This piece joins a surgical grasper's wrist to its shaft. Datum: the pitch axis, along x; z points to the shaft.

- Shaft: tube 3.0 mm outside, 2.7 inside, with a slot 0.5 wide and 1.8 long on the −y side. It will be bonded.
- Pitch pin: shank Ø0.67 from +x. Its tail, Ø0.48, has a Ø0.58 riveted head, which must lie below the surface at −x.
- Wrist link: 2.24 wide between the ears; full-width steps at z = −1.17; shoulder corners at y ±1.5, z −1.05. It pitches at least ±70°.
- Six 0.12 cords at (x, y) = (−0.12, 0.56), (0.56, 0.395), (0.78, 0.395), and the same turned 180°. The first of each three crosses to the other side of the link's Ø1.8 lug. Bend radius 0.36 or more.
- Silicone plug: Ø2.3, 1.9 across flats, 1.0 long, to be squeezed 0.1 a side.
- Load: 36 N on the pin, toward the shaft.
- The cord space must be rinsable.
- 10,000 a year.

The ear that holds the pin's tail is the tightest spot. Its plain bore is 0.25 mm long, so it sees 18 N / (0.48 × 0.25) = 150 MPa on average. The bending pin loads the bore's inner edge harder still. Soft 316L yields at about 175, which leaves too little, so I take 420, hardened to 48 HRC.

At 10,000 a year the piece is metal injection moulded. Slides form the fork, well, ports and rear bore. The fork is then broached and the pin holes drilled.

- The fork is 2.3 wide, which leaves the link 0.06 of play. The ears end at R1.05, 0.12 clear of its steps.
- The arch rises to z = 1.55, so the link's shoulders meet it only at 90°.
- A round boss of R0.5 turns the two crossing cords. Four windows pass all six through the bulkhead.
- Two Ø0.8 ports rinse the well.
- The spigot is Ø2.67 × 1.6, with a 0.45 key. Its bore, Ø2.1 with flats 1.7 apart, gives the plug its squeeze.

The part in CadQuery (millimetres):

```python
"""Base clevis. Spigot, bulkhead and fork. The fork and the cored holes come from the mould's slides; the pin's holes are drilled."""

import cadquery as cq

BODY_D = 3.0
BODY_R = BODY_D / 2
PIVOT_PLAY = 0.03
EDGE = 0.05  # lead-ins and softened edges
THROUGH = 4 * BODY_D  # a cut that clears any piece
TENDON_D = 0.12
BASE_REAR = 4.7
SPIGOT_LENGTH = 1.6
TUBE_BORE, SPIGOT_PLAY = 2.7, 0.03
SPIGOT_D = TUBE_BORE - SPIGOT_PLAY
KEY_W = 0.45
BASE_GAP = 2.3
BASE_EAR_R = 1.05
ARCH_TOP, ARCH_SPRING, ARCH_BLEND = 1.55, 0.95, 0.35
PITCH_BORE = 0.7
PITCH_PIN_D = PITCH_BORE - PIVOT_PLAY
PORT_D, PORT_Z = 0.8, 1.95
WELL_R = 1.1  # the ports flush this well
WELL_TOP = 2.5
BOSS_W, BOSS_R = 0.8, 0.5  # the pitch strands cross under this round boss, and so stay on the lug
BOSS_Z = ARCH_TOP + BOSS_R
SEAL_BORE, SEAL_FLATS, SEAL_FLOOR, SEAL_LEAD = 2.1, 1.7, 3.5, 0.08  # two flats clock the seal
WINDOW_W, WINDOW_L = 0.3, 0.55  # four windows in the bulkhead
PITCH_LANE = 0.12
JAW_STRAND_Y = (PITCH_PIN_D + TENDON_D) / 2
WINDOWS = [(-PITCH_LANE, BOSS_R + WINDOW_W / 2), (BOSS_W / 2 + WINDOW_L / 2, JAW_STRAND_Y)]
TAIL_BORE = 0.5
HEAD_OVER, HEAD_RIM = 0.04, 0.03  # a head stands so far a side over its bore, and its blunt rim lies so far under its face
RIVET_SUNK = 0.03  # riveted and flush ends lie this far under the crown of the round ears
TAIL_SINK = 2 * (HEAD_OVER + HEAD_RIM + RIVET_SUNK)  # a countersink is so much wider than its bore

# The seal's bore
seal_bore = (
    cq.Workplane("XY", origin=(0, 0, SEAL_FLOOR))
    .circle(SEAL_BORE / 2)
    .extrude(BODY_D)
    .intersect(cq.Workplane("XY", origin=(0, 0, SEAL_FLOOR)).rect(BODY_D, SEAL_FLATS).extrude(BODY_D))
    .edges("|Z")
    .filter(lambda e: abs(e.Center().y) > EDGE)
    .fillet(SEAL_FLATS / 4)
)

# On each side of the bulkhead, a window for a pitch strand and one for two jaw strands
windows = (
    cq.Workplane("XY", origin=(0, 0, WELL_TOP))
    .pushPoints(WINDOWS + [(-x, -y) for x, y in WINDOWS])
    .slot2D(WINDOW_L, WINDOW_W)
    .extrude(SEAL_FLOOR - WELL_TOP)
)

# The base's boss, seen along the pitch pin
boss = (
    cq.Workplane("YZ", origin=(-BOSS_W / 2, 0, 0))
    .moveTo(-BOSS_R, WELL_TOP)
    .lineTo(-BOSS_R, BOSS_Z)
    .threePointArc((0, BOSS_Z - BOSS_R), (BOSS_R, BOSS_Z))
    .lineTo(BOSS_R, WELL_TOP)
    .close()
    .extrude(BOSS_W)
)

# The base's fork, seen across the pitch pin
ear = BASE_GAP / 2
arch = (
    cq.Workplane("XZ", origin=(0, BODY_D, 0))
    .moveTo(ear, ARCH_SPRING)
    .lineTo(ear, -THROUGH)
    .lineTo(-ear, -THROUGH)
    .lineTo(-ear, ARCH_SPRING)
    .threePointArc((0, ARCH_TOP), (ear, ARCH_SPRING))
    .close()
    .extrude(2 * BODY_D)
    .edges("|Y")
    .edges(">Z")
    .fillet(ARCH_BLEND)
)

shoulder = BASE_REAR - SPIGOT_LENGTH

# Body and spigot
base = (
    cq.Workplane("XZ")
    .moveTo(0, -BODY_R)
    .lineTo(BODY_R, -BODY_R)
    .lineTo(BODY_R, shoulder - EDGE)
    .tangentArcPoint((-EDGE, EDGE))
    .lineTo(SPIGOT_D / 2, shoulder)
    .lineTo(SPIGOT_D / 2, BASE_REAR - EDGE)
    .lineTo(SPIGOT_D / 2 - EDGE, BASE_REAR)
    .lineTo(0, BASE_REAR)
    .close()
    .revolve(360, (0, 0, 0), (0, 1, 0))
)

# Key
key_plane = cq.Workplane("XY", origin=(0, 0, shoulder - EDGE))
key = (
    cq.Workplane("XY", origin=(0, 0, shoulder - EDGE))
    .circle(BODY_R)
    .circle(SPIGOT_D / 2 - 2 * EDGE)
    .extrude(SPIGOT_LENGTH + EDGE)
    .intersect(key_plane.center(0, -BODY_D / 2).rect(KEY_W, BODY_D).extrude(SPIGOT_LENGTH + EDGE))
    .edges("|Z")
    .edges("<Y")
    .fillet(EDGE)
)
base = base.union(key)

# Arched fork
base = base.cut(arch)
# Its rim is softened, so that it neither chips nor cuts
base = (
    base.edges()
    .filter(lambda e: -BODY_R + EDGE < e.Center().z < ARCH_TOP + EDGE and abs(e.Center().y) > BASE_EAR_R / 2)
    .fillet(EDGE / 2)
)

# Round ends of the ears
ear_ends = (
    cq.Workplane("YZ", origin=(-BODY_D, 0, 0))
    .moveTo(-THROUGH / 2, 0)
    .lineTo(-BASE_EAR_R, 0)
    .threePointArc((0, -BASE_EAR_R), (BASE_EAR_R, 0))
    .lineTo(THROUGH / 2, 0)
    .lineTo(THROUGH / 2, -BODY_D)
    .lineTo(-THROUGH / 2, -BODY_D)
    .close()
    .extrude(2 * BODY_D)
)
base = base.cut(ear_ends)

# Well, its flush ports and its boss
well = cq.Workplane("XY").circle(WELL_R).extrude(WELL_TOP)
ports = (
    cq.Workplane(cq.Plane(origin=(-THROUGH / 2, 0, PORT_Z), xDir=(0, 0, -1), normal=(1, 0, 0)))
    .circle(PORT_D / 2)
    .extrude(THROUGH)
)
base = (
    base.cut(well)
    .cut(ports)
    .edges()
    .filter(lambda e: abs(e.Center().x) > BODY_R - 2 * EDGE and abs(e.Center().z - PORT_Z) < PORT_D / 2)
    .fillet(EDGE / 2)
    .union(boss)
)

# Bore for the seal, with a lead-in, and the windows for the strands
base = base.cut(seal_bore)
base = base.newObject(base.faces(">Z").val().innerWires()).edges().chamfer(SEAL_LEAD)
base = base.cut(windows)

base = base.cut(cq.Workplane("YZ").circle(PITCH_BORE / 2).extrude(BODY_D))
# The left ear holds the pin's tail
left = cq.Plane(origin=(-BODY_R, 0, 0), xDir=(0, 1, 0), normal=(-1, 0, 0))
base = base.copyWorkplane(cq.Workplane(left)).cskHole(TAIL_BORE, TAIL_BORE + TAIL_SINK, 90, depth=BODY_R)

result = base
```
